Above a test specimen, a holder hangs on a stem from a steel frame. Your part goes between the frame's head plate and the stem's flange, and lets the fitter set the holder over its partner below, 1 mm in any direction along the sides.

All patterns share one vertical axis. The head plate is 120 mm square, with four M8 threads on a 96 mm square; its button-head screws, M8 x 20 with 14 mm heads, come from below and need 10 mm of thread. The flange is 80 mm square and 8 mm thick, with 6.6 mm holes on a 56 mm square for M6 x 16 screws, also from below. These must not touch the head plate. Normal load is 400 N up or down; a control fault can pull down with 5.8 kN. One machine, one part.

The adjustment sits in the four outer holes: 10 mm round M8 screws gives 1 mm each way, and the 14 mm heads still cover the holes at the limit. Once set, friction under those heads holds the position.

The thickness comes from both sets of screws. At 10 mm, the M8 x 20 screws have 10 mm left for the head plate, and the M6 screws, 8 mm past the flange, stay 2 mm short of it. The M6 holes are tapped straight into the plate.

In the fault case each corner carries about 1,450 N over the 28 mm between an inner and an outer screw. Across some 84 mm of width that bends the plate to roughly 29 MPa, so aluminium 6061 is ample. It is laser-cut to the head plate's 120 mm outline, tapped and anodised.

The model, in OpenSCAD:

```openscad
// Adapter plate. The play round its screws lets the upper holder be set over the lower.

$fn = 96;

M6 = 6;
HEAD_SIDE = 120;
HEAD_T = 10;
HEAD_PITCH = 96;
ADAPTER_HOLE = 10;
FLANGE_PITCH = 56;
CORNER_R = 2;
eps = 0.01;

// The four corners of a centred hole pattern.
module square_pattern(pitch) {
    for (x = [-1, 1], y = [-1, 1])
        translate([x * pitch / 2, y * pitch / 2, 0])
            children();
}

module hole(d) {
    translate([0, 0, -eps])
        cylinder(d = d, h = HEAD_T + 2 * eps);
}

difference() {
    linear_extrude(HEAD_T)
        offset(r = CORNER_R)
            square(HEAD_SIDE - 2 * CORNER_R, center = true);
    square_pattern(HEAD_PITCH)
        hole(ADAPTER_HOLE);
    square_pattern(FLANGE_PITCH)
        hole(M6);
}
```
